Four small lamps on a power bank's circuit board show how full it is, and each must light only its own mark on the lid. The lamps stand in a row at 3 mm pitch, less than 1 mm high, on a board surface 2.85 mm below the bank's middle. The marks lie at 6.4 mm pitch on the lid's face, 7.8 mm above the middle, centred over the lamps. The lid has a groove there, 28.3 mm long, 1.8 wide and 1.5 deep, with a slot 22 mm long through its floor. A USB socket stands on the board at each end of the row, its inner side 8.35 mm from the row's middle and its top 2.85 mm above the bank's middle. The part is fixed from outside and carries no load. Make 10,000 a year for indoor use.

A single clear block would spread every lamp over all four marks, so each lamp gets its own pipe with air on both sides. Most of the light then stays in by reflection at the edges. Laser cutting suits this: the beam leaves acrylic edges polished, and the whole guide is a flat outline in 1.5 mm sheet, which fits the groove.

The pipes start 1.1 mm above the board, clear of the lamps, 1.5 mm wide with 1.5 mm of air between them. They fan out to 3 mm wide at the marks. The outer two lean about 28°, as the wider pitch demands. They pass the USB sockets' top corners with 0.28 mm to spare, of which the play in the groove can take 0.15. Their lean also lets some light out: rays that run more than about 23° inward of upright pass through their inner edges, and some can reach the next mark. Try a sample with one outer lamp lit before the lot is cut.

A bar 28 mm long and 1.5 high joins them at the top. It fills the groove flush with the face, sets the height and gives the glue its surface. Some light can leak sideways through that bar, the price of having one piece to handle instead of four. Where the pipes enter the slot they span about 20 mm, so they drop through freely.

The part in CadQuery (millimetres):

```python
"""Light guide. A bar on four pipes with air between them, so that each lamp lights its own mark. Drawn flat; y is the height in the bank."""

import cadquery as cq

BANK_H = 15
STRIP_L = 28
STRIP_T = 1.5
MARKS = 4
MARK_PITCH = 6.4
MARK_W = 3
LAMP_PITCH = 3
PIPE_FOOT_W = 1.5
PIPE_LIFT = 1.1
BADGE_H = 0.3
BANK_BOARD_T = 1
BANK_BOARD_Z = -3.85


def row(count, pitch):
    return [(k - (count - 1) / 2) * pitch for k in range(count)]


foot, face = BANK_BOARD_Z + BANK_BOARD_T + PIPE_LIFT, BANK_H / 2 + BADGE_H
guide = cq.Workplane("XY").center(0, face - STRIP_T / 2).rect(STRIP_L, STRIP_T).extrude(STRIP_T)
for lamp, mark in zip(row(MARKS, LAMP_PITCH), row(MARKS, MARK_PITCH)):
    pipe = (
        cq.Workplane("XY")
        .polyline([
            (lamp - PIPE_FOOT_W / 2, foot),
            (lamp + PIPE_FOOT_W / 2, foot),
            (mark + MARK_W / 2, face),
            (mark - MARK_W / 2, face),
        ])
        .close()
        .extrude(STRIP_T)
    )
    guide = guide.union(pipe)

result = guide
```
